The right-hand wall of a 3D printer's shell covers the ends of its front, rear and top sheets, 1.5 mm thick, whose outline is 485 mm deep and 82 to 680 mm above the bench, with a 60 mm chamfer at the upper front and 3 mm bend radii. From mid-depth (rearward positive) and the bench, it meets their 20 mm tabs at heights 130, 380 and 590 and, on top, at -110 and 190; a 331×275 mm outside pane centred at (-31.5, 289), on four M3 service screws 318×150 mm apart; a snap-in pull for 1.5 mm sheet, 87×31 mm, at (50.5, 634); a bed switch at (-92.5, 450) on two M2 screws 9.5 mm apart, adjustable in height; four nylon cable clips, each on one M3 screw, at (147, 524.5), (189, 534), (224, 534) and (224, 569); and inner flanges from 135 to 150 and at heights 178.5 to 193.5 and 454 to 472. Lifting puts 240 N on the pull; 400 are made yearly.

Everything this wall meets lies in one plane, so it is a flat laser-cut blank of 1.5 mm DC01 steel, the thickness the pull snaps into. It is powder-coated with the welded shell.

- **Notches**, 20.2 mm long and 1.5 mm deep, take the tabs and locate the corner seams before welding.
- **The window** is 308 × 254 mm, so the pane laps it by at least 10 mm all round. Its rear edge stays 12.5 mm ahead of the inner flange.
- **Pane screws** go into clinch nuts: 1.5 mm of steel holds only three turns of M3, too few for screws undone in service.
- **The switch** has upright slots 6 mm long, with their middle at 448.5, which let its screws move 0.5 mm up or 3.5 mm down.
- **The pull's opening** leaves 30 mm of steel above it. As a simple beam this sees 240 × 87 / 8 / (1.5 × 30² / 6) = 12 MPa.

A row of 22 slanted air slots and four tapped M3 holes complete the blank.

CAD program (build123d, mm):

```python
"""Right side, lying flat: x runs rearward from mid-depth, y is the height above the bench, and z = 0 is the inner face."""

from build123d import *

SHEET = 1.5
CLEAR = {2: 2.4, 3: 3.4, 4: 4.5, 5: 5.5}
CLINCH = {3: 4.2, 4: 5.4}  # holes for self-clinching nuts
HOME_PITCH = 9.5  # between the mounting holes
DEPTH = 485
HEIGHT = 680
CHAMFER = 60
OUT_X = DEPTH / 2
SKIRT_Z = 82
SIDES = (-1, 1)  # the two signs: front and rear, or lower and upper
SEAM_TAB, SEAM_PLAY = 20, 0.2  # tabs of front and back panel lie in notches of the sides; welded over and ground flush
SEAM_TABS_Z, SEAM_TABS_X = (130, 380, 590), (-110, 190)
WINDOW_X, WINDOW_Z = -31.5, 289
WINDOW = (308, 254, 19.5)
WINDOW_SCREWS = [(WINDOW_X + i * 159, WINDOW_Z + j * 75) for i in SIDES for j in SIDES]
VENTS, VENT_X, VENT_Z, VENT_PITCH, VENT_L, SLOT_W = 22, -154, 532, 14, 22, 3
GRIP_X = 50.5
GRIP_Z = 632
GRIP_POCKET = (83, 27, 22)
GRIP_RISE = 2
GRIP_WALL = 2
GRIP_CUT = (GRIP_POCKET[0] + 2 * GRIP_WALL + 0.4, GRIP_POCKET[1] + 2 * GRIP_WALL + 0.4)
Z_SWITCH_X, Z_SWITCH_SLOT_Z = -92.5, 448.5
SIDE_CLIP_HOLES = [(147, 524.5), (189, 534), (224, 534), (224, 569)]
CUT = Mode.SUBTRACT


def grid(a, b, middle=(0, 0)):
    """The corners of an a x b hole pattern; two holes if a or b is 0."""
    return sorted({(middle[0] + i * a / 2, middle[1] + j * b / 2) for i in SIDES for j in SIDES})


def holes(points, d):
    """Round holes in a sketch."""
    with Locations(*points):
        Circle(d / 2, mode=CUT)


def outline(points, mode=Mode.ADD):
    """A polygon in a sketch, whichever way round its points run."""
    points = [tuple(point)[:2] for point in points]
    area = sum(a[0] * b[1] - b[0] * a[1] for a, b in zip(points, points[1:] + points[:1]))
    return Polygon(*(points if area > 0 else points[::-1]), align=None, mode=mode)


def clipped(wide, high, corner, middle=(0, 0)):
    half = [(wide / 2, corner - high / 2), (wide / 2, high / 2 - corner), (wide / 2 - corner, high / 2), (corner - wide / 2, high / 2)]
    return [(middle[0] + s * u, middle[1] + s * v) for s in (1, -1) for u, v in half]


def side_blank():
    with BuildSketch() as side:
        outline([(-OUT_X, SKIRT_Z), (OUT_X, SKIRT_Z), (OUT_X, HEIGHT), (CHAMFER - OUT_X, HEIGHT), (-OUT_X, HEIGHT - CHAMFER)])
        fillet(side.vertices().filter_by_position(Axis.Y, HEIGHT - CHAMFER, HEIGHT), 2 * SHEET)
        outline(clipped(*WINDOW, (WINDOW_X, WINDOW_Z)), CUT)
        holes(WINDOW_SCREWS, CLINCH[3])
        with Locations(*[(VENT_X + k * VENT_PITCH, VENT_Z) for k in range(VENTS)]):
            SlotOverall(VENT_L, SLOT_W, rotation=45, mode=CUT)
        with Locations((GRIP_X, GRIP_Z + GRIP_RISE)):
            Rectangle(*GRIP_CUT, mode=CUT)
        with Locations(*[Location((s * OUT_X, z), 90) for s in SIDES for z in SEAM_TABS_Z], *[(x, HEIGHT) for x in SEAM_TABS_X]):
            Rectangle(SEAM_TAB + SEAM_PLAY, 2 * SHEET, mode=CUT)
    return side.sketch


with BuildPart() as side:
    with BuildSketch():
        add(side_blank())
        holes(SIDE_CLIP_HOLES, 3)
        with Locations(*grid(HOME_PITCH, 0, (Z_SWITCH_X, Z_SWITCH_SLOT_Z))):
            SlotOverall(6, CLEAR[2], rotation=90, mode=CUT)
    extrude(amount=SHEET)

result = side.part
```
